Behind a robot's round base stand an upright motor and 325 V wiring that need an enclosure. Dimensions are from the base's vertical axis and the table.

- Motor: centre 134.7 mm behind the axis; its round plate lies 35.1 to 41.5 mm up, has a 40.5 mm radius and slides ±1.5 mm; top at 155.5 mm.
- Foot plate below: 10 mm high, 96 mm back in the middle, 74 mm back at 76 mm to each side.
- Base: 188 mm collars with a 176 mm waist between. Its M4 threads are in flat pads on the waist, which face outward and 3.5° to the rear. They lie 60 mm behind the axis and 72.6 mm to each side, at heights 40, 82 and 124 mm.
- A 188 mm turntable turns above the base, from 157 to 170 mm.
- Cable socket on the rear face: opening 35 × 82 mm, centred 33 mm to one side and 80 mm up, with four M4 screws on 32 × 103 mm. Its body, 34 × 81 mm, reaches 10 mm in from the rear face.
- The rear face may lie at most 210 mm behind the axis.
- IP54, flame-retardant. The mould opens in one straight pull. 300 a year.

One straight pull means a tub that opens toward the base. It is moulded in PC-ABS V0 with 3 mm walls. The sides close from 152 mm at the mouth to 136 mm at the rear, 3.5° each, and the top falls toward the rear as well, so the box slips off its core.

The rear face stands 185 mm behind the axis. That leaves 182 − 176.7 = 5.3 mm to the motor plate at the end of its travel. The socket's body needs this room: it reaches in to 175 mm, and its lower corner lies at the plate's height. There, 16.2 mm to the side, the plate's edge comes to 134.7 + 1.5 + √(40.5² − 16.2²) = 173.3 mm, which leaves 1.7 mm. With the rear face at 183 mm, the two would collide by 0.3 mm at the end of the travel. The mouth is hollowed to the base's collars with 0.5 mm of play, and to 1 mm round the moving turntable. These gaps are open to dust and water, so IP54 needs a frame of closed-cell foam, glued inside the mouth and pressed against the base and its foot, and a gasket under the socket.

The socket's opening and screw holes lie along the pull. The six side holes lie across it and are drilled afterwards. They are 6 mm wide, so that a steel spacer round each M4 screw takes the clamping force off the plastic. The top has no holes. Screws there would hold nothing, and their holes would only be a way in for water.

CAD program (build123d, mm):

```python
"""Rear box."""

import math
from typing import NamedTuple
from build123d import *

DRAFT = 1.1  # on castings and mouldings
LEAD_IN = 0.5
PITCH = {3: 0.5, 4: 0.7, 5: 0.8, 6: 1.0}
CLEARANCE = {3: 3.4, 4: 4.5, 5: 5.5, 6: 6.6}
COUNTERBORE = {3: 6.2, 4: 8, 5: 9.5, 6: 11}
X, Y, Z = Vector(1, 0, 0), Vector(0, 1, 0), Vector(0, 0, 1)
BELT_SIDE, CABLE_SIDE = 1, -1
SIDES = (BELT_SIDE, CABLE_SIDE)


class Ring(NamedTuple):
    bore: float
    outside: float
    width: float


FOOT_T, FOOT_R, FOOT_CORNER, FOOT_CORNER_R = 10, 96, (50, 107), 10
COLLAR_R = 94
BASE_TOP = 156
COLLAR_LOW, COLLAR_HIGH, COLLAR_BEVEL = 25, 141, 6
DISC_TOP = 170
BOX_FRONT, BOX_KNEE, BOX_REAR, BOX_WALL = -53, -105, -185, 3  # at this rear the socket's body clears the motor plate by 1.7
BOX_FRONT_W, BOX_REAR_W, BOX_TOP, BOX_REAR_TOP, BOX_BOTTOM = 76, 67.88, 166, 157.5, 0.5  # the sides slope as the base's pads do
BOX_SCREW_X, BOX_SCREW_Z = -60, (40, 82, 124)
BOX_SPACER = Ring(4.3, 6, BOX_WALL)  # takes the screw's force off the plastic
SOCKET_AT = (33, 80)
SOCKET_CUT = (35, 82)
SOCKET_SCREWS = (32, 103)


class Holes(NamedTuple):
    """A row of like holes. way points out of the metal; seat is a counterbore (d, depth), sink a countersink's diameter."""
    way: Vector
    points: list
    d: float
    depth: float
    kind: str = "drill"
    through: bool = False
    seat: tuple = (0, 0)
    sink: float = 0
    moulded: bool = False

    @property
    def drill_d(self):
        return round(self.d - {"tap": PITCH.get(self.d), "ream": 0.2, "drill": 0}[self.kind], 1)

    @property
    def drill_depth(self):
        return self.depth + (0 if self.through else {"tap": 3 * PITCH.get(self.d, 0), "ream": 1, "drill": 0}[self.kind])

    def places(self, below=None):
        """Where the screws bear, or a depth below the mouth."""
        drop = self.seat[1] if below is None else below
        return [Plane(Vector(p) - self.way * drop, z_dir=self.way).location for p in self.points]


class Bore(NamedTuple):
    """A stepped bore: (d, depth from the mouth, is it a fit) for each step. The mouth has a lead-in."""
    way: Vector
    at: Vector
    steps: list


def tapped(way, points, d, depth, through=False):
    return Holes(way, points, d, depth, "tap", through)


def cleared(way, points, d, depth, seat=0):
    return Holes(way, points, CLEARANCE[d], depth, through=True, seat=(COUNTERBORE[d], seat) if seat else (0, 0))


def polar(r, angle):
    return Vector(r, 0).rotate(Axis.Z, angle)


def bevelled(points):
    """A turned section (r, z); a third number chamfers that corner."""
    out = []
    for before, p, after in zip(points[-1:] + points[:-1], points, points[1:] + points[:1]):
        here = Vector(*p[:2])
        out += [here + (Vector(*q[:2]) - here).normalized() * p[2] for q in (before, after)] if len(p) > 2 else [here]
    return [(p.X, p.Y) for p in out]


def section(points, plane=Plane.XZ):
    with BuildSketch(plane) as sketch:
        with BuildLine():
            Polyline(*bevelled(list(points)), close=True)
        make_face()
    return sketch.sketch


def turned(points, place=Location()):
    with BuildPart() as part:
        revolve(section(points), Axis.Z)
    return part.part.moved(place)


def hole_shape(h):
    r, core, draft = h.d / 2, h.drill_d / 2, h.moulded * taper(h.seat[1] or h.depth / 2)
    if h.sink:
        mouth = [(h.sink / 2, 1), (h.sink / 2, 0), (r, r - h.sink / 2)]
    elif h.seat[0]:
        mouth = [(h.seat[0] / 2 + draft, 0), (h.seat[0] / 2, -h.seat[1]), (r, -h.seat[1])]
    else:
        mouth = [(r + draft, 0)]
    pilot = [(core, -h.depth), (core, -h.drill_depth)] if h.drill_depth > h.depth else []
    return turned([(0, mouth[0][1]), *mouth, (r, -h.depth), *pilot, (0, -h.drill_depth - (0 if h.through else 0.6 * core))])


def bore_shape(b):
    tops = [0] + [depth for _, depth, _ in b.steps]
    wall = [p for (d, depth, _), top in zip(b.steps, tops) for p in ((d / 2, -top), (d / 2, -depth))]
    return turned([(0, 0), (wall[0][0] + LEAD_IN, 0), (wall[0][0], -LEAD_IN), *wall[1:], (0, -tops[-1])])


def machine(features):
    """Cuts bores and rows of holes into the part that is being built."""
    for f in features.values():
        shape, points = (bore_shape(f), [f.at]) if isinstance(f, Bore) else (hole_shape(f), f.points)
        add([shape.moved(Plane(p, z_dir=f.way).location) for p in points], mode=Mode.SUBTRACT)


def taper(depth):
    return depth * math.tan(math.radians(DRAFT))


def tangent(point, centre, r, hand):
    """Where a line from the point touches the circle; hand 1 keeps the circle on its left."""
    reach = point - centre
    return centre + reach.normalized().rotate(Axis.Z, hand * math.degrees(math.acos(r / reach.length))) * r


def on(frame, points):
    return [(frame * Pos(*p)).position for p in points]


def socket_screws():
    return [(x * SOCKET_SCREWS[0] / 2, y * SOCKET_SCREWS[1] / 2) for x in (1, -1) for y in (1, -1)]


def foot_outline(grow=0):
    x, y = FOOT_CORNER[0] + FOOT_CORNER_R + grow, FOOT_CORNER[1] + FOOT_CORNER_R + grow
    corner = Vector(x - 2, y)
    touch = tangent(corner, Vector(), FOOT_R + grow, -1)
    with BuildSketch() as outline:
        with BuildLine():
            for hand in (1, -1):
                Polyline((hand * touch.X, hand * touch.Y), corner * hand, (-hand * corner.X, hand * y), (-hand * touch.X, hand * touch.Y))
                ThreePointArc((hand * touch.X, -touch.Y), (hand * (FOOT_R + grow), 0), (hand * touch.X, touch.Y))
        make_face()
        fillet([v for v in outline.vertices() if abs(v.Y) > y - 1], FOOT_CORNER_R + grow)
    return outline.sketch


WAIST_Z = (COLLAR_LOW + COLLAR_BEVEL, COLLAR_HIGH - COLLAR_BEVEL)
BOX_SLANT = math.degrees(math.atan((BOX_FRONT_W - BOX_REAR_W) / (BOX_FRONT - BOX_REAR)))
BOX_WAY = {side: polar(1, side * (90 + BOX_SLANT)) for side in SIDES}
BOX_PAD = {side: Vector(BOX_SCREW_X, side * (BOX_FRONT_W - BOX_WALL + (BOX_SCREW_X - BOX_FRONT) * math.tan(math.radians(BOX_SLANT))), BOX_SCREW_Z[1]) for side in SIDES}
BOX_THREADS = {side: tapped(BOX_WAY[side], [BOX_PAD[side] + Z * (z - BOX_SCREW_Z[1]) for z in BOX_SCREW_Z], 4, 10.5) for side in SIDES}


def box_section(x, wall):
    share = (x - BOX_FRONT) / (BOX_REAR - BOX_FRONT)
    half, low = BOX_FRONT_W + share * (BOX_REAR_W - BOX_FRONT_W) - wall, BOX_BOTTOM + taper(BOX_FRONT - x) / 2 + wall
    knee = BOX_TOP - taper(BOX_FRONT - BOX_KNEE)
    top = min(BOX_TOP - taper(BOX_FRONT - x), knee - (x - BOX_KNEE) / (BOX_REAR - BOX_KNEE) * (knee - BOX_REAR_TOP)) - wall
    eave = BOX_TOP - 3 - share * 18 - wall / 2
    upper, lower = top - eave, 2.5 + share - wall / 2
    left = [(half - lower, low), (half, low + lower), (half, eave), (half - upper, top)]
    return section(left + [(-y, z) for y, z in reversed(left)], Plane.YZ.offset(x))


BOX_SCREWS = {side: Holes(h.way, [p + h.way * BOX_WALL for p in h.points], BOX_SPACER.outside, BOX_WALL + 0.5, through=True) for side, h in BOX_THREADS.items()}
SOCKET_PLACE = Plane((BOX_REAR, *SOCKET_AT), x_dir=-Y, z_dir=-X).location


def box_hollow():
    """With the room for the foot, the collars and the turntable."""
    collar, low, high = COLLAR_R + 0.5, WAIST_Z[0] - 2, WAIST_Z[1] + 2
    with BuildPart() as hollow:
        loft([box_section(x, BOX_WALL) for x in (BOX_FRONT + 1, BOX_KNEE, BOX_REAR + BOX_WALL)], ruled=True)
        extrude(foot_outline(0.5).moved(Pos(0, 0, -1)), FOOT_T + 1.5, dir=Z, taper=-1)
        revolve(section([(0, 0), (collar, 0), (collar, low - 4), (collar - 4, low), (collar - 4, high), (collar, high + 4), (collar + 0.5, BASE_TOP), (collar + 0.5, DISC_TOP), (0, DISC_TOP)]), Axis.Z)
    return hollow.part


drilled = True

with BuildPart() as box:
    loft([box_section(x, 0) for x in (BOX_FRONT, BOX_KNEE, BOX_REAR)], ruled=True)
    add(box_hollow(), mode=Mode.SUBTRACT)
    with BuildSketch(Plane(SOCKET_PLACE)):
        RectangleRounded(*SOCKET_CUT, 3)
    extrude(amount=-BOX_WALL, taper=DRAFT, mode=Mode.SUBTRACT)
    machine({"socket": cleared(-X, on(SOCKET_PLACE, socket_screws()), 4, BOX_WALL), **(BOX_SCREWS if drilled else {})})

result = box.part
```
